A water-jet cleaning head rides over a ship's hull on two rollers in a rocking frame. Two of these side plates, 28 mm apart, make up the frame. That makes 60 a year.

Heights are above the hull; x is measured from the pivot.

- Pivot: M10 bolt at x = 0, height 76 mm.
- Rollers: 62 mm across, on M10 bolts at x = ±77 mm, height 31 mm.
- Between the rollers, nozzle bars sweep through the plates' planes at up to x = ±46 mm and 55 mm high. They must never be touched.
- Above is a flat bracket, 64 mm long, with its underside at 104 mm. The frame must rock 2.5° each way and then stop against it.
- One roller can take up to 1,750 N, shared by both plates.
- The plates stand in salt water, grit and jet spray.

The nozzle bars pass where a straight link between the rollers would lie, so the plate becomes an arch. Its underside is at 61 mm, 6 mm over the bars. Rocking by 2.5° lowers it by 46 × sin 2.5° = 2 mm there, which still leaves 4 mm.

It is flat, so I laser-cut it from 4 mm 316L stainless and tumble it. The three 10.3 mm holes are cut in the same pass. The commoner 304 pits in salt water, soonest under the bolt heads; 316L resists salt far better and is cut the same way. It can still corrode in those crevices if salt water stands there, so the frame needs a rinse with fresh water after work.

The top is a flat edge at 102.9 mm that ends at x = ±26 mm. These corners meet the bracket at 2.5°, so the rocking needs no stop screws.

Half of 1,750 N on a 77 mm arm gives 67 N m at the pivot. The arch is 42 mm deep there, less the hole, and sees about 70 MPa, well under the steel's yield. The feet are 26 mm wide and end 18 mm above the hull, which clears weld beads.

CAD program (build123d, mm):

```python
"""Caster cheek. A side of the bogie, which arches over the nozzle bars; its top corners stop on the hanger. y counts from the hull"""

from math import cos, dist, radians, sin
from build123d import *

LID_Z = 112
CASTERS = (-77, 77)
CASTER_D = 62
CASTER_CHEEK_T = 4  # 316L sheet, as 304 pits in salt water
CASTER_CHEEK_R = 13
BOGIE_Z, BOGIE_ROCK, BOGIE_UNDER, BOGIE_STOP_X = 76, 2.5, 61, 26
HANGER_SIZE = (64, 66, 8)
DOWN = (Align.CENTER, Align.CENTER, Align.MAX)
Z = Vector(0, 0, 1)
CUT = Mode.SUBTRACT


def on_top(points, z):
    return [Pos(x, y, z) for x, y in points]


def drill(places, d, depth):
    with Locations(*places):
        Cylinder(d / 2, depth, align=DOWN, mode=CUT)


def outline(points, plane=Plane.XY):
    """A face through the points; a third number rounds that corner."""
    face = Face(Wire.make_polygon([(p[0], p[1], 0) for p in points]))
    for x, y, r in (p for p in points if len(p) > 2):
        face = face.fillet_2d(r, [v for v in face.vertices() if dist((v.X, v.Y), (x, y)) < 1e-6])
    return plane * (face if face.normal_at().Z > 0 else -face)


def raised(face, z0, z1, mode=Mode.ADD):
    extrude(Pos(0, 0, z0) * face, z1 - z0, dir=Z, mode=mode)


HANGER_Z = LID_Z - HANGER_SIZE[2]
BOGIE_TOP = BOGIE_Z + (HANGER_Z - BOGIE_Z - BOGIE_STOP_X * sin(radians(BOGIE_ROCK))) / cos(radians(BOGIE_ROCK))
BOGIE_AXES = [(0, BOGIE_Z), *((x, CASTER_D / 2) for x in CASTERS)]

r, x, z = CASTER_CHEEK_R, CASTERS[1], CASTER_D / 2
right = [(x - 2 * r, BOGIE_UNDER, 8), (x - r, z + r, 8), (x - r, z - r, 10), (x + r, z - r, 10), (x + r, z + r, 10), (x - r, BOGIE_Z + 5, 20), (BOGIE_STOP_X, BOGIE_TOP)]
with BuildPart() as cheek:
    raised(outline(right + [(-p[0], *p[1:]) for p in right[::-1]]), 0, CASTER_CHEEK_T)
    drill(on_top(BOGIE_AXES, CASTER_CHEEK_T), 10.3, CASTER_CHEEK_T)

result = cheek.part
```
